An exoskeleton senses each step with a thin film on its foot plate. The patient's shoe must press on the film and not on the heel cup around it. This part goes between film and shoe.

Datum: the ankle's position along the foot, X forward, on the foot's centre line.

- The film is 0.5 mm thick and 84 mm wide. It has a round heel end at X −88 and runs on to X 165, where its toe end is round too. It senses in a heel zone and a toe zone, and the shoe must press on both.
- From X 92 forward the foot plate's top slopes down, and the film with it, by 4.1 mm at X 165.
- The cup's inner flange is 3 mm thick. It leaves a clear opening 94 mm wide, with a round heel at X −93, and ends at X 88.
- Load: an 80 kg wearer, at times on the heel alone.
- The shoe must not slip, and must stay clear of the flange under load.
- It is bonded to the film. Dry indoor floors.
- Both feet take the same part: 100 a year.

The shoe has to stand higher than the 3 mm flange. With the film's 0.5 mm below it, 4 mm of rubber brings the top to 4.5 mm, 1.5 mm proud.

That margin has to survive a heel strike. 785 N on the round heel end alone, 2,770 mm², is 0.28 MPa. With a modulus of about 5 MPa the pad sinks 0.23 mm, which leaves 1.27 mm at nominal sizes.

3 mm sheet would leave too little. It can be 0.3 mm thin and the printed flange 0.3 mm thick. The loaded pad's top would then be at 3.05 mm and the flange's at 3.3 mm, so the shoe would rest on the flange. The 4 mm sheet, even 0.4 mm thin, stands at 3.9 mm under load, 0.6 mm clear of the thickest flange.

NBR sheet grips a shoe sole, and it is laser cut, with no tool to pay for.

The outline follows the film: 84 mm wide with a 42 mm radius at the heel, so the load falls on the sensing area. This leaves 5 mm to the flange at the sides and heel, room for the rubber to bulge and for placing it by hand. The pad runs on to X 165 with the film's round toe end, 42 mm in radius, which has no corners to peel.

A pad that ended with the cup at X 88 would be too short. The film's last 77 mm would lie bare, at least 4 mm below the pad's top, and the shoe would bridge them, so the toe zone could miss a step. The pad is drawn flat, as it is cut, and the rubber bends easily over the plate's slope. A stiff shoe may not, and the pad's top still falls 4.1 mm by X 165, so the toe zone must be tried with the stiffest shoe in use.

CAD program (CadQuery, mm):

```python
"""Heel pad."""

import cadquery as cq

SOLE_FILM = (-88, 165, 84, 0.5)  # heel, toe, width, thickness
HEEL_PAD_T = 4  # on the film, so that the shoe stands on it and not on the cup's flange

heel, toe, width, _ = SOLE_FILM

# the film's whole outline, cut flat; it bends over the plate's slope when bonded
result = (
    cq.Workplane("XY")
    .center((heel + toe) / 2, 0)
    .slot2D(toe - heel, width)
    .extrude(HEEL_PAD_T)
)
```
